- The fixed body of an optical encoder behind a servo motor: it holds two small bearings in line and carries the detector and the main board.
- Datum: the face toward the code disc; minus is toward the motor.
- Bearings: two of 12 x 21 x 5 mm with a 0.5 shim between their outer rings, together from -10.5 to 0, bonded in.
- Detector board: flat on the face, two M2 screws at (17.5, ±9). Header pins stick 1 mm through it at x = 29, over 11 mm.
- Main board and dust ring: three M3 screws at radius 28.5, at 60, 180 and 300°, their tips at -6.4.
- A flat spring that stops rotation lies at -12.5, with a 20 mm opening and two M3 screws at (0, ±14.5).
- The motor shaft, 14 mm, ends at -11 and must not touch.
- Room: radius 35. Dry, up to 3000 rpm. 20,000 a year.

Both bearings need one straight bore, so it is turned in a single setting: 21.02 mm, which leaves 0.02 for the glue. A 2 mm lip at the motor's end stops the front outer ring. Its 18.5 mm hole clears the motor shaft.

The body is die-cast in A380, then faced, bored and tapped. It is a plate 65 mm across and 3 thick, with a 28 mm hub that reaches 12.5 mm toward the motor. The hub's end is the spring's seat. Two lobes, 7 mm wide, carry the spring's screws there.

A 3 mm plate is too thin for the main board's screws, so three posts extend it to 8 mm and the screws get 6.4 mm of thread. The posts stop 4.5 mm short of the spring, which stays free to flex.

A notch in the plate's rim clears the header's pins, which would otherwise short on the metal. The detector board lies straight on the machined face, which sets its distance from the disc.

The model, in FreeCAD:

```python
"""Encoder housing."""

import math
import FreeCAD as App
import Part
from FreeCAD import Vector

STOCK = 0.5  # on cast faces that are machined
CORE_DRAFT = 3
LEAD_IN = 0.5
ENCODER_BEARING = (12, 21, 5)
BOND_PLAY = 0.02
HOUSING_D, HOUSING_T, HOUSING_HUB_D, HOUSING_L, HOUSING_LIP, HOUSING_HOLE = 65, 3, 28, 12.5, 2, 18.5
BOARD_POST_R, BOARD_POST_ANGLE, BOARD_POST_D, BOARD_BOSS_L = 28.5, 60, 7, 8
SPRING_SCREW_R = 14.5
DETECTOR_TAB = 13.4
DETECTOR_SCREW = (17.5, 9)
HEADER_X = 29


def polar(radius, angle):
    return radius * math.cos(math.radians(angle)), radius * math.sin(math.radians(angle))


def circle_of(radius, count, first=0):
    return [polar(radius, first + 360 * k / count) for k in range(count)]


def lean(height, angle=CORE_DRAFT):
    return height * math.tan(math.radians(angle))


def half_section(points):
    """The (radius, z) outline of a round feature."""
    corners = [Vector(r, 0, z) for r, z in points]
    return Part.Face(Part.makePolygon(corners + corners[:1]))


def turned(points):
    """That half section turned about the z axis."""
    return half_section(points).revolve(Vector(0, 0, 0), Vector(0, 0, 1), 360)


def boss(radius, z0, z1, x=0, y=0):
    """A boss that narrows from z0 down to z1."""
    height = z0 - z1
    return Part.makeCone(radius, radius - lean(height), height, Vector(x, y, z0), Vector(0, 0, -1))


def header_outline(inset, z):
    """Rounded rectangle around the header's pins, drawn in by inset."""
    a, b, r = HOUSING_D / 2 - HEADER_X + 2 - inset, DETECTOR_TAB / 2 - inset, 1.5 - inset
    k = r * (1 - math.sqrt(0.5))

    def p(x, y):
        return Vector(HOUSING_D / 2 + x, y, z)

    return Part.Wire([edge.toShape() for edge in (
        Part.LineSegment(p(a, r - b), p(a, b - r)),
        Part.Arc(p(a, b - r), p(a - k, b - k), p(a - r, b)),
        Part.LineSegment(p(a - r, b), p(r - a, b)),
        Part.Arc(p(r - a, b), p(k - a, b - k), p(-a, b - r)),
        Part.LineSegment(p(-a, b - r), p(-a, r - b)),
        Part.Arc(p(-a, r - b), p(k - a, k - b), p(r - a, -b)),
        Part.LineSegment(p(r - a, -b), p(a - r, -b)),
        Part.Arc(p(a - r, -b), p(a - k, k - b), p(a, r - b)),
    )])


def hub_outline(inset, z):
    """Round hub with a lobe for each spring screw, drawn in by inset."""
    hub, lobe, c = HOUSING_HUB_D / 2 - inset, BOARD_POST_D / 2 - inset, SPRING_SCREW_R
    y = math.sqrt(hub ** 2 - lobe ** 2)

    def p(px, py):
        return Vector(px, py, z)

    return Part.Wire([edge.toShape() for edge in (
        Part.Arc(p(lobe, -y), p(hub, 0), p(lobe, y)),
        Part.LineSegment(p(lobe, y), p(lobe, c)),
        Part.Arc(p(lobe, c), p(0, c + lobe), p(-lobe, c)),
        Part.LineSegment(p(-lobe, c), p(-lobe, y)),
        Part.Arc(p(-lobe, y), p(-hub, 0), p(-lobe, -y)),
        Part.LineSegment(p(-lobe, -y), p(-lobe, -c)),
        Part.Arc(p(-lobe, -c), p(0, -c - lobe), p(lobe, -c)),
        Part.LineSegment(p(lobe, -c), p(lobe, -y)),
    )])


BOARD_POSTS = circle_of(BOARD_POST_R, 3, BOARD_POST_ANGLE)
SPRING_SCREWS = circle_of(SPRING_SCREW_R, 2, 90)
DETECTOR_SCREWS = [(DETECTOR_SCREW[0], side * DETECTOR_SCREW[1]) for side in (1, -1)]


def housing_casting():
    """z = 0 is the face toward the disc; the hub points to -z."""
    seat, end = ENCODER_BEARING[1] / 2 - STOCK, -HOUSING_L - STOCK
    flange = boss(HOUSING_D / 2, STOCK, -HOUSING_T)
    # clears the header's pins
    notch = Part.makeLoft([header_outline(0, -HOUSING_T), header_outline(lean(HOUSING_T + STOCK), STOCK)], True, True)
    hub = Part.makeLoft([hub_outline(0, -HOUSING_T), hub_outline(lean(-HOUSING_T - end, 2), end)], True, True)
    posts = [boss(BOARD_POST_D / 2, -HOUSING_T, -BOARD_BOSS_L, x, y) for x, y in BOARD_POSTS]
    casting = flange.cut(notch).multiFuse([hub] + posts).removeSplitter()
    lip = HOUSING_LIP - HOUSING_L + STOCK
    core = turned([(0, STOCK), (seat + 0.2, STOCK), (seat - 0.4, lip), (HOUSING_HOLE / 2 - 0.3, lip), (HOUSING_HOLE / 2 - 0.6, end), (0, end)])
    return casting.cut(core)


HOUSING_SEAT_R = (ENCODER_BEARING[1] + BOND_PLAY) / 2
HOUSING_SEAT = [(HOUSING_SEAT_R + LEAD_IN, 0), (HOUSING_SEAT_R, -LEAD_IN), (HOUSING_SEAT_R, HOUSING_LIP - HOUSING_L), (HOUSING_HOLE / 2, HOUSING_LIP - HOUSING_L), (HOUSING_HOLE / 2, -HOUSING_L - 0.6)]


def hole(diameter, x, y):
    return Part.makeCylinder(diameter / 2, HOUSING_L + 2, Vector(x, y, -HOUSING_L - 1))


machined = Part.makeBox(2 * HOUSING_D, 2 * HOUSING_D, HOUSING_L, Vector(-HOUSING_D, -HOUSING_D, -HOUSING_L))
housing = housing_casting().common(machined)
housing = housing.cut(turned([(0, 0), *HOUSING_SEAT, (0, -HOUSING_L - 0.6)]))
for x, y in BOARD_POSTS + SPRING_SCREWS:
    housing = housing.cut(hole(3, x, y))
for x, y in DETECTOR_SCREWS:
    housing = housing.cut(hole(2, x, y))

result = housing.removeSplitter()
Part.show(result)
```
